- Needed: the floor of a tug's nose, with two casters below and electronics above.
- Datum: body centreline (y) and the line through both caster swivels (x, positive toward the tip).
- Side walls 4.76 mm thick and 390.5 mm apart inside; one can be slotted for location. An upright cover stands on the floor from x = −86 to −83. A cross wall's face is at x = 82.
- Casters at y = ±130, each with M6 screws on a 60 mm square; the wheel trails its swivel by 25 mm, in any direction.
- Two motor drivers, whose cases lie from y = ±85 to ±159: M4 at x = −57 and 53, y = ±122.
- Two side boxes: M4 at x = −52 and 48, y = ±169.
- Circuit board: M3 at x = −73 and 47, y = ±65.
- Two sensor cables pass at x = 66, y = 0.
- Worst load: 834 N upward on each of two casters, when the 170 kg tug rests on only two.
- 400 a year.

The casters set the thickness. With its wheel trailing inward, each pushes up 90 mm from its wall, so the plate bends with at most 834 × 90 = 75 N·m. At the cable hole about 151 mm of width is left, and 6.35 mm plate gives a section modulus of 1,015 mm³. The stress is at most about 74 MPa, comfortable for S235.

That thickness also holds the M6 caster screws directly, so no nuts are needed under the electronics. The plate is laser cut, and all 20 threads are tapped while it is flat.

It runs from x = −87 to 82. That puts 1 mm of plate beyond the upright cover for the weld and butts the front edge against the cross wall. Two tabs on one side place it in the slotted wall. The sensor cables share one 18 mm hole, lined with a grommet.

CAD program (FreeCAD, mm):

```python
"""Caster floor. Here x starts at the middle of the tug, so the line through the caster swivels is at x = 650."""

import FreeCAD as App
import Part
from FreeCAD import Vector

T3 = 3.04
T5 = 4.76
T6 = 6.35
HALF_W = 200
IN_W = HALF_W - T5
SLOT_X = 735
TENON = 20
FLOOR_TENON_XS = (590, 705)
WELL_X = 564
FLOOR_HOLE_X, FLOOR_HOLE_D = 716, 18
CASTER_X = 650
CASTER_Y = 130
CASTER_HOLES = 60
DRIVER_X = 648
DRIVER_Y = 122
DRIVER_EAR = 55
SIDE_BOX_EAR = 50
SIDE_BOX_SCREW_Y = 169
BOARD_X = 637
BOARD_HOLES = (120, 130)


def grid(dx, dy, x=0.0, y=0.0):
    return [(x + i * dx / 2, y + j * dy / 2) for i in (-1, 1) for j in (-1, 1)]


CASTER_SCREWS = [p for s in (-1, 1) for p in grid(CASTER_HOLES, CASTER_HOLES, CASTER_X, s * CASTER_Y)]
DRIVER_SCREWS = grid(2 * DRIVER_EAR, 2 * DRIVER_Y, DRIVER_X)
SIDE_BOX_SCREWS = grid(2 * SIDE_BOX_EAR, 2 * SIDE_BOX_SCREW_Y, DRIVER_X)
BOARD_SCREWS = grid(*BOARD_HOLES, BOARD_X)

floor = Part.makeBox(SLOT_X - T3 - WELL_X + 1, 2 * IN_W, T6, Vector(WELL_X - 1, -IN_W, 0))
tenons = [Part.makeBox(TENON, 2 * T5, T6, Vector(x - TENON / 2, IN_W - T5, 0)) for x in FLOOR_TENON_XS]
floor = floor.multiFuse(tenons).removeSplitter()

holes = []
for points, d in ((CASTER_SCREWS, 6), (DRIVER_SCREWS + SIDE_BOX_SCREWS, 4), (BOARD_SCREWS, 3), ([(FLOOR_HOLE_X, 0)], FLOOR_HOLE_D)):
    for x, y in points:
        holes.append(Part.makeCylinder(d / 2, T6 + 2, Vector(x, y, -1)))
floor = floor.cut(holes)

result = floor
Part.show(result)
```
